This is the record button on the chest keypad of a children's toy. A finger presses it and a silicone dome behind returns it.

Datum: centre of its hole on the panel's outer face, seen from the front, u right, v up, mm.
- The panel is flat and 1.7 thick. The hole lies 0.2 outside this outline (u, v, corner radius): (3.8, -4.9, 0.9), (-2.6, -1.8, 8), (-5.2, 4.6, 0.9), (-0.2, 5.2, 0.9), (1.4, 1.9, 4), (4.4, 0.4, 0.9).
- The dome's stem is centred on the datum, with a flat end 4.4 across, 2.7 behind the panel's outer face.
- Stroke 0.7, at about 1 N. The key must still stand clear of the panel when pressed.
- It must not come out forwards, and its colour must not wear off.
- 120,000 a year.

The hole already fixes the outline and stops the key from turning, so what remains is retention, height and feel. I mould it in ABS coloured right through, which leaves no paint to rub off.

A flange 1 mm thick fills the space between panel and stem. It stands 0.6 mm outside the outline, so it overlaps the hole's edge by 0.4 mm and holds the key in. The gate sits on this flange, out of sight.

The key rises 3 mm above the panel and still stands 2.3 mm proud when pressed. Its sides taper by 1° and the top edge has a 0.5 mm chamfer. I core it from behind to walls of about 1.7 mm and a 1.6 mm top, against sink marks. The core is narrower than the 4.4 mm stem, so the stem bears on the walls beside it.

The model, in CadQuery:

```python
"""Record key. x is the brief's u and z its v; y runs into the toy, and the panel's outer face is at y = -48.5."""

from math import atan2, copysign, cos, radians, tan
import cadquery as cq

Z = cq.Vector(0, 0, 1)
WALL = 1.7
KEYPAD_Y = -48.5
KEY_TOP = -51.5
KEY_FLANGE = 0.6
# outline (u, v, corner radius) of the inner mode key on the toy's left; its twin on the right, the record key, is mirrored
INNER_MODE = [(-4.4, 0.4, 0.9), (-1.4, 1.9, 4), (0.2, 5.2, 0.9), (5.2, 4.6, 0.9), (2.6, -1.8, 8), (-3.8, -4.9, 0.9)]
RECORD = [(-u, v, r) for u, v, r in INNER_MODE]  # runs anticlockwise


def outline(y, inset=0.0):
    """The key's closed outline at y, drawn in by inset."""
    ps, n = [cq.Vector(u, v, 0) for u, v, _ in RECORD], len(RECORD)
    ways = [(ps[(k + 1) % n] - ps[k]).normalized() for k in range(n)]
    corners = []
    for k, p in enumerate(ps):
        a, b = ways[k - 1], ways[k]
        p, bend = p + Z.cross(a + b) * (inset / (1 + a.dot(b))), atan2(a.cross(b).z, a.dot(b))
        r = max(RECORD[k][2] - inset * copysign(1, bend), 0.2)
        leg = r * tan(abs(bend) / 2)
        corners.append((p - a * leg, p + (b - a).normalized() * (r * (1 / cos(bend / 2) - 1)), p + b * leg))

    start, middle, end = corners[0]
    wire = cq.Workplane("XZ", origin=(0, y, 0)).moveTo(start.x, start.y).threePointArc(middle, end)
    for start, middle, end in corners[1:]:
        wire = wire.lineTo(start.x, start.y).threePointArc(middle, end)
    return wire.close()


def key_shape(grow, y0, y1, draft):
    """The key's outline, grown, drawn from y0 to y1 and narrowing by its draft."""
    first = outline(y0, -grow).val()
    last = outline(y1, -grow + abs(y1 - y0) * tan(radians(draft))).val()
    return cq.Workplane(obj=cq.Solid.makeLoft([first, last], True))


back = KEYPAD_Y + WALL + 1

result = (
    key_shape(0.03, back - 0.5, KEY_TOP + 0.5, 1)
    .union(key_shape(-0.05, KEY_TOP + 0.5, KEY_TOP, 45))
    .union(outline(back, -KEY_FLANGE).extrude(1))
    .cut(key_shape(-1.7, back + 0.2, KEY_TOP + 1.6, 1))
)
```
